Structural body of a small servo, 40 x 20 mm outside. Heights run from the closed servo's underside, X from mid-length; every axis is upright on the centre line.

- Covers meet it at 9.5 and 27; four 1.7 mm screws pass at X ±17.4, Y ±7.5.
- Motor: 15.5 mm can at X -10.4, face at 23.8, pilot 5 x 1, M1.6 threads at Y ±5. Its 3.5 mm pinion ends at 27.85.
- First wheel: 15.7 across, X -1.4, heights 26.9 to 27.7, meshes with that pinion. Its 1.5 mm pin stands in a 3 x 1.8 bush, flange seated at 26.4, and also carries the third gear, which drives the output gear.
- Second gear: 1.5 mm pin at X -10.2; gear rests at 31.6, hollow 8.4 across from 28.6 up.
- Output bearing 6 x 10 x 2.5: X 9.8, underside 30.1, 195 N sideways. A sensor below, 9 x 9 x 4.4, sends a 2.5 mm shaft up through it from a 3.5 x 2 collar; screws at Y ±6.1.
- Circuit board, 1 mm thick, at 9.5; edge notches of 0.85 radius at X 6, Y ±9.2.
- 50,000 a year.

One piece has to hold the foot of every axis, so that the gear distances there come from a single mould. Injection-moulded PA6-GF30 is stiff enough and cheap at 50,000 a year.

A deck with its top at 26.4 divides gears from motor. The motor's pilot bore is 5.03 and closed all round, because it sets the first mesh. Above it a hood bridges the pinion, open toward the first wheel, and carries a 4 mm post for the second pin. The post and the top of the hood fit inside the second gear's hollow.

The bearing sits on a hollow boss with a 3.6 mm bore for the sensor's collar and shaft. At the deck, 195 N x 4.95 mm / 20.9 mm³ gives 46 MPa even without the three gussets, whose tops also carry the inner ring. Four crush ribs grip that ring despite moulding tolerance.

Walls are 1.6 mm with 0.5 degree draft. Corner columns surround the case screws, and a chamfered rim locates the top cover.

The part in CadQuery (millimetres):

```python
"""Middle case."""

import math
import cadquery as cq

CASE_L, CASE_W, CORNER_R = 40, 20, 1.5
SEAM_Z, LEDGE_Z, RIM_Z, DECK_Z = 9.5, 27, 28.1, 26.4
DRAFT, SHUT_OFF_DRAFT = 0.5, 3
SEAM_BREAK = 0.15
LEAD_IN = 0.3
RIM_INSET, RIM_T = 1, 0.8
PAD, PAD_R = 1.8, 0.5  # the corner pads reach this far past the axes of their holes
SCREW_X, SCREW_Y, SCREW_HOLE = 17.4, 7.5, 2.1
WALL = 1.6
DECK_T = 1.5
RIB_T = 0.9
LIP_T, LIP_H = 0.8, 1  # the bottom cover's locating lip
COLUMN_R = 2  # round the case screws
NOOK_R, ROOT_R = 0.6, 0.4  # inside corners, upright and at the floor
CEILING_Z = DECK_Z - DECK_T
CORNERS = [(sx * SCREW_X, sy * SCREW_Y) for sx in (1, -1) for sy in (1, -1)]
OUTPUT_X = 9.8  # the moulds hold the distances between the axes to 0.03
CENTRE_X = OUTPUT_X - 11.2  # long pin: first and third gear
REAR_X = CENTRE_X - 8.8  # short pin: second gear
MOTOR_X = CENTRE_X - 9
BUSH_D = 3
BUSH_L = 1.8
BUSH_BOSS_D = 5
SEAT_PLAY, CRUSH, CRUSH_RIB_R, SEAT_RIBS = 0.02, 0.05, 0.25, 4  # a side: moulded seats grip by crush ribs
EDGE = 0.1
SECOND_PINION_Z = 31.6
OUTPUT_Z = 30.1
BEARING_BORE = 6
BEARING_W = 2.5
HOOD_D, HOOD_Z, HOOD_T = 6.4, 28.1, 1  # bridges the motor pinion
HOOD_FRONT_X, WINDOW_X, PINION_ROOM_D = MOTOR_X + 1.1, MOTOR_X + 0.6, 4.2
POST_D, POST_BORE, SHORT_PIN_Z = 4, 1.48, 28.9  # the short pin is pressed into its post
BOSS_BORE, BOSS_TOP = 3.6, OUTPUT_Z + BEARING_W - 0.1
GUSSET_ANGLES, GUSSET_FOOT_R, GUSSET_TOP_R, GUSSET_T = (0, 100, -100), 5.6, 3.5, 1.2
SEAT_D, SEAT_W = 8.6, 4
POCKET_PLAY, POCKET_T, POCKET_Z, POCKET_X = 0.1, 1, 15, MOTOR_X + 5
MOTOR_Z = 23.8
MOTOR_D = 15.5
MOTOR_BOSS_D = 5
MOTOR_BOSS_H = 1
MOTOR_PILOT_D, MOTOR_PILOT_H = MOTOR_BOSS_D + 0.03, MOTOR_BOSS_H + 0.2  # closed all round: it sets the first mesh
MOTOR_SCREW_Y = 5
MOTOR_SCREW_HOLE = 1.8
POT_H = 4.4
POT_SCREW_Y = 6.1
POT_BOSS_D = 3
POT_PILOT_D, POT_PILOT_L = 1.15, 5.1
BOARD_W = 18.2
BOARD_PLAY = 0.1
BOARD_KEYS, BOARD_KEY_R = [(6, side * (BOARD_W / 2 + BOARD_PLAY)) for side in (1, -1)], 0.75


def level(z, x=0, y=0):
    return cq.Workplane("XY", origin=(x, y, z))


def lean(height):
    """How far a drafted wall moves in over that height."""
    return abs(height) * math.tan(math.radians(DRAFT))


def cone(x, y, z, bottom_r, top_r, height):
    return cq.Solid.makeCone(bottom_r, top_r, height, cq.Vector(x, y, z))


def case_outline(inset=0.0):
    return (
        cq.Sketch()
        .rect(CASE_L - 2 * inset, CASE_W - 2 * inset)
        .vertices()
        .fillet(max(CORNER_R - inset, 0.8))
    )


def room_outline(inset, reach, radius, nook_r):
    """The inside of a case part. A column fills each corner, to that reach past its screw's axis."""
    outer = ">X or <X or >Y or <Y"
    return (
        cq.Sketch()
        .rect(CASE_L - 2 * inset, CASE_W - 2 * inset)
        .rarray(CASE_L, CASE_W, 2, 2)
        .rect(CASE_L - 2 * (SCREW_X - reach), CASE_W - 2 * (SCREW_Y - reach), mode="s")
        .reset()
        .vertices(f"not ({outer})")
        .fillet(radius)
        .reset()
        .vertices(outer)
        .fillet(nook_r)
    )


def room(z, inset, reach, radius, height):
    """A room that narrows as it leaves its outline, upward or downward."""
    d = lean(height)
    start = room_outline(inset, reach, radius, NOOK_R)
    end = room_outline(inset + d, reach + d, radius + d, NOOK_R - d)
    return level(z).placeSketch(start, end.moved(cq.Location((0, 0, height)))).loft(ruled=True)


def pocket():
    """The wall between motor and sensor."""
    height = CEILING_Z - POCKET_Z
    room_r = MOTOR_D / 2 + POCKET_PLAY
    front = level(CEILING_Z, POCKET_X + CASE_W / 2).rect(CASE_W, CASE_W).extrude(-height, taper=DRAFT)
    return (
        level(CEILING_Z, MOTOR_X)
        .circle(room_r + POCKET_T)
        .extrude(-height, taper=DRAFT)
        .intersect(front)
        .union(
            level(CEILING_Z, POCKET_X + POCKET_T / 2)
            .rect(POCKET_T, CASE_W - WALL)
            .extrude(-height, taper=DRAFT)
        )
        .cut(cone(MOTOR_X, 0, POCKET_Z, room_r + lean(height), room_r, height))
    )


def pinion_window():
    """The motor pinion's room, and the opening in which the first wheel meets it. Both lie within the motor's pilot bore."""
    z = MOTOR_Z + MOTOR_PILOT_H
    front = level(z, WINDOW_X + HOOD_D).rect(2 * HOOD_D, 2 * HOOD_D).extrude(HOOD_Z - z, taper=SHUT_OFF_DRAFT)
    return (
        level(z, MOTOR_X)
        .circle(MOTOR_PILOT_D / 2)
        .extrude(HOOD_Z - z, taper=SHUT_OFF_DRAFT)
        .intersect(front)
        .union(level(MOTOR_Z, MOTOR_X).circle(PINION_ROOM_D / 2).extrude(HOOD_Z - MOTOR_Z, taper=DRAFT))
    )


# Walls, and the rim that locates the top cover
case = (
    level(SEAM_Z)
    .placeSketch(case_outline())
    .extrude(LEDGE_Z - SEAM_Z, taper=DRAFT)
    .faces("<Z or >Z")
    .edges()
    .chamfer(SEAM_BREAK)
)
rim = (
    level(LEDGE_Z)
    .placeSketch(case_outline(RIM_INSET))
    .extrude(RIM_Z - LEDGE_Z, taper=DRAFT)
    .faces(">Z")
    .edges()
    .chamfer(LEAD_IN)
)
case = case.union(rim).cut(room(RIM_Z, RIM_INSET + RIM_T, PAD, PAD_R, DECK_Z - RIM_Z))

# Chamber, and the rebate for lip and board
chamber = room(SEAM_Z, WALL, COLUMN_R, COLUMN_R, CEILING_Z - SEAM_Z).faces(">Z").edges().fillet(ROOT_R)
case = case.cut(chamber).cut(level(SEAM_Z).placeSketch(case_outline(WALL - LIP_T)).extrude(LIP_H))
case = case.newObject(case.faces("<Z").val().innerWires()[0].Edges()).chamfer(2 * EDGE)
case = case.union(
    level(SEAM_Z)
    .pushPoints(BOARD_KEYS)
    .circle(BOARD_KEY_R)
    .extrude(LIP_H)
    .faces("<Z")
    .edges()
    .chamfer(LEAD_IN)
)

# Motor pocket and seat
case = (
    case.union(pocket())
    .union(level(MOTOR_Z, MOTOR_X).circle(SEAT_D / 2).extrude(DECK_T))
    .union(level(MOTOR_Z, MOTOR_X).rect(SEAT_W, CASE_W - WALL).extrude(DECK_T))
    .union(level(MOTOR_Z, CENTRE_X).circle(BUSH_BOSS_D / 2).extrude(DECK_T))
)

# Potentiometer bosses
for side in (1, -1):
    y = side * POT_SCREW_Y
    rib_y = side * (POT_SCREW_Y + POT_BOSS_D / 2)
    case = (
        case.union(level(CEILING_Z, OUTPUT_X, y).circle(POT_BOSS_D / 2).extrude(-POT_H, taper=DRAFT))
        .union(level(CEILING_Z, OUTPUT_X, rib_y).rect(RIB_T, POT_BOSS_D).extrude(-POT_H, taper=DRAFT))
        .cut(cone(OUTPUT_X, y, CEILING_Z - POT_H, POT_PILOT_D / 2, POT_PILOT_D / 2 - lean(POT_PILOT_L), POT_PILOT_L))
    )

# Hood over the motor pinion, with the post for the short pin
hood_h = HOOD_Z + HOOD_T - DECK_Z
hood = (
    level(DECK_Z, MOTOR_X)
    .circle(HOOD_D / 2)
    .extrude(hood_h, taper=DRAFT)
    .intersect(level(DECK_Z, HOOD_FRONT_X - HOOD_D).rect(2 * HOOD_D, 2 * HOOD_D).extrude(hood_h, taper=DRAFT))
)
case = (
    case.union(hood)
    .union(level(HOOD_Z, REAR_X).circle(POST_D / 2).extrude(SECOND_PINION_Z - HOOD_Z, taper=DRAFT))
    .cut(pinion_window())
    .cut(level(MOTOR_Z, MOTOR_X).circle(MOTOR_PILOT_D / 2).extrude(MOTOR_PILOT_H))
    .cut(cone(MOTOR_X, 0, MOTOR_Z, MOTOR_PILOT_D / 2 + LEAD_IN, MOTOR_PILOT_D / 2 - LEAD_IN, 2 * LEAD_IN))
    .copyWorkplane(level(SECOND_PINION_Z))
    .pushPoints([(REAR_X, 0)])
    .cskHole(POST_BORE, POST_BORE + 2 * LEAD_IN, 90, SECOND_PINION_Z - SHORT_PIN_Z)
)

# Hollow boss for the lower bearing; the gussets' tops carry its inner ring
boss_r = BEARING_BORE / 2 + CRUSH + SEAT_PLAY
bearing_seat = (
    level(OUTPUT_Z, OUTPUT_X)
    .circle(BEARING_BORE / 2 - SEAT_PLAY)
    .extrude(BOSS_TOP - OUTPUT_Z)
    .union(
        level(OUTPUT_Z, OUTPUT_X)
        .polarArray(BEARING_BORE / 2 - (CRUSH_RIB_R - CRUSH), 180 / SEAT_RIBS, 360, SEAT_RIBS)
        .circle(CRUSH_RIB_R)
        .extrude(BOSS_TOP - OUTPUT_Z)
    )
    .cut(
        cq.Workplane("XZ", origin=(OUTPUT_X, 0, 0))
        .polyline([(boss_r, BOSS_TOP - LEAD_IN), (boss_r, BOSS_TOP), (boss_r - LEAD_IN, BOSS_TOP)])
        .close()
        .revolve(360, (0, 0, 0), (0, 1, 0))
    )
)
case = case.union(
    cq.Workplane(obj=cone(OUTPUT_X, 0, DECK_Z, boss_r + lean(OUTPUT_Z - DECK_Z), boss_r, OUTPUT_Z - DECK_Z))
).union(bearing_seat)
gusset = (
    level(DECK_Z, OUTPUT_X)
    .moveTo(GUSSET_FOOT_R / 2, 0)
    .rect(GUSSET_FOOT_R, GUSSET_T)
    .workplane(offset=OUTPUT_Z - DECK_Z)
    .moveTo(GUSSET_TOP_R / 2, 0)
    .rect(GUSSET_TOP_R, GUSSET_T - 0.2)
    .loft()
)
for angle in GUSSET_ANGLES:
    case = case.union(gusset.rotate((OUTPUT_X, 0, 0), (OUTPUT_X, 0, 1), angle))
case = case.cut(level(CEILING_Z, OUTPUT_X).circle(BOSS_BORE / 2).extrude(BOSS_TOP - CEILING_Z, taper=DRAFT))

# Bush seat, motor screws and case screws
case = (
    case.copyWorkplane(level(DECK_Z))
    .pushPoints([(CENTRE_X, 0)])
    .hole(BUSH_D, BUSH_L)
    .copyWorkplane(level(DECK_Z))
    .pushPoints([(MOTOR_X, side * MOTOR_SCREW_Y) for side in (1, -1)])
    .hole(MOTOR_SCREW_HOLE, DECK_Z - MOTOR_Z)
)
for x, y in CORNERS:
    case = case.cut(
        cone(x, y, SEAM_Z, SCREW_HOLE / 2 + lean(RIM_Z - SEAM_Z), SCREW_HOLE / 2, RIM_Z - SEAM_Z)
    ).cut(cone(x, y, RIM_Z - 2 * EDGE, SCREW_HOLE / 2 - EDGE, SCREW_HOLE / 2 + EDGE, 2 * EDGE))

result = case
```
